Each of the two doors of a delivery robot turns 105° on a hub, driven through a toothed sector. This is the sector. It is fixed under the hub's flange; depths are from that flange's lower face.
- Hub: barrel 36 in diameter, flange 60, four M4 threads on a radius of 24.
- Pinion: brass, 17 teeth, module 1, 20° pressure angle, 10 wide, from 1 above the flange's face to 9 below. Its axis is 136.2 from the hub's. The ratio is 15 to 1.
- On one door the pinion lies midway between two hub screws, on the other in line with one.
- Tooth load: 71 N, when the door's clutch slips at 0.6 N m.
- At each end of travel, a jacketed pin 12 in diameter, centred 125 from the axis and reaching up to 3 below the flange's face, stops the sector. Pulling at a locked door presses it there with up to 315 N.
- It should run quietly without grease, indoors.
- 4,000 a year.

Dry, quiet running against a metal pinion points to acetal, and 4,000 a year pays for a mould that forms the teeth as well. The ratio asks for 255 teeth on a full circle. I keep 115° of it: the 105° of travel and 5° more at each end.

The teeth are 8 mm wide, inside the pinion's 10, so small errors in height don't matter. 71 N on a tooth of module 1 gives about 19 MPa at its root.

A solid sector would sink and warp, so three bays are cored out from below. They leave a 3 mm web, a rim behind the teeth, and ribs 3 mm thick between the bays and 1.5 at the ends. The end ribs run out to the rim, where the stop pins press.

The two doors need the screws 45° apart. I put eight holes of 4.3 mm in the eye instead of four, and one mould serves both.

The part in CadQuery (millimetres):

```python
"""Door rack. Z is the hub's axis, and the flange's lower face lies at z = 19."""

import math
import cadquery as cq

WALL = 3
HUB_D = 36
HUB_FLANGE_Z = (19, 30)
HUB_SCREW_R = 24
MODULE = 1
RACK_TEETH = 255
BACKLASH = 0.2
RACK_SPAN = (70, 185)
RACK_W = 8
DRIVE_TURNS = (45, 0)  # for each door, the pinion's angle from midway between two hub screws
DOWN = (0, 0, -1)


def polar(r, angle):
    """A place r from the axis, at an angle from the front toward the right."""
    return r * math.sin(math.radians(angle)), -r * math.cos(math.radians(angle))


def pin(d, at, way, length, draft):
    """A round pin from at, which widens by its draft."""
    wide = d + 2 * length * math.tan(math.radians(draft))
    return cq.Workplane(obj=cq.Solid.makeCone(d / 2, wide / 2, length, cq.Vector(*at), cq.Vector(*way)))


def hub_screws(turn=0):
    return [polar(HUB_SCREW_R, a + turn) for a in (45, 135, 225, 315)]


def flank(teeth, r):
    """Half a tooth's angle at radius r: a 20 degree involute, thinned by its share of the backlash."""
    base, involute = MODULE * teeth / 2 * math.cos(math.radians(20)), lambda a: math.tan(a) - a
    return math.degrees((math.pi * MODULE - BACKLASH) / (2 * MODULE * teeth) + involute(math.radians(20)) - involute(math.acos(min(base / r, 1))))


def tooth_radii(teeth):
    return MODULE * (teeth / 2 - 1.25), MODULE * (teeth / 2 + 1)


def rack_bay(z, inset):
    r, half = tooth_radii(RACK_TEETH)[0] - 2.4 - inset, (RACK_SPAN[1] - RACK_SPAN[0]) / 6 - 0.7 - inset / 2
    left, middle, right = [polar(r, s * half) for s in (-1, 0, 1)]
    return (
        cq.Workplane("XY", origin=(0, 0, z))
        .moveTo(*left)
        .threePointArc(middle, right)
        .lineTo(0, -4.6 - 3 * inset)
        .close()
        .val()
    )


(a0, a1), top, (root, tip), pitch = RACK_SPAN, HUB_FLANGE_Z[0], tooth_radii(RACK_TEETH), 360 / RACK_TEETH
middles = [a for k in range(-RACK_TEETH, RACK_TEETH) if a0 + pitch / 2 < (a := 180 + (k + 0.5) * pitch) < a1 - pitch / 2]
teeth = [polar(r, a + s * flank(RACK_TEETH, r)) for a in middles for s, r in ((-1, root), (-1, tip), (1, tip), (1, root))]

upper = cq.Workplane("XY", origin=(0, 0, top))
p = upper.polyline([(0, 0), polar(root, a0), *teeth, polar(root, a1)]).close().extrude(-RACK_W)

bay = cq.Workplane(obj=cq.Solid.makeLoft([rack_bay(top - WALL, 0.1), rack_bay(top - RACK_W - 1, 0)], True))
for k in (-1, 0, 1):  # cored out between rim and ribs
    p = p.cut(bay.rotate((0, 0, 0), (0, 0, 1), (a0 + a1) / 2 + k * (a1 - a0) / 3))

p = p.cut(pin(64, (0, 0, top - WALL), DOWN, 6, 1))
p = p.union(cq.Workplane("XY", origin=(0, 0, top)).circle(62 / 2).extrude(-WALL))
p = p.cut(cq.Workplane("XY").circle((HUB_D + 0.2) / 2).extrude(top))
p = p.cut(
    cq.Workplane("XY")
    .pushPoints([at for turn in DRIVE_TURNS for at in hub_screws(-turn)])  # four for each drive
    .circle(4.3 / 2)
    .extrude(top)
)

result = p
```
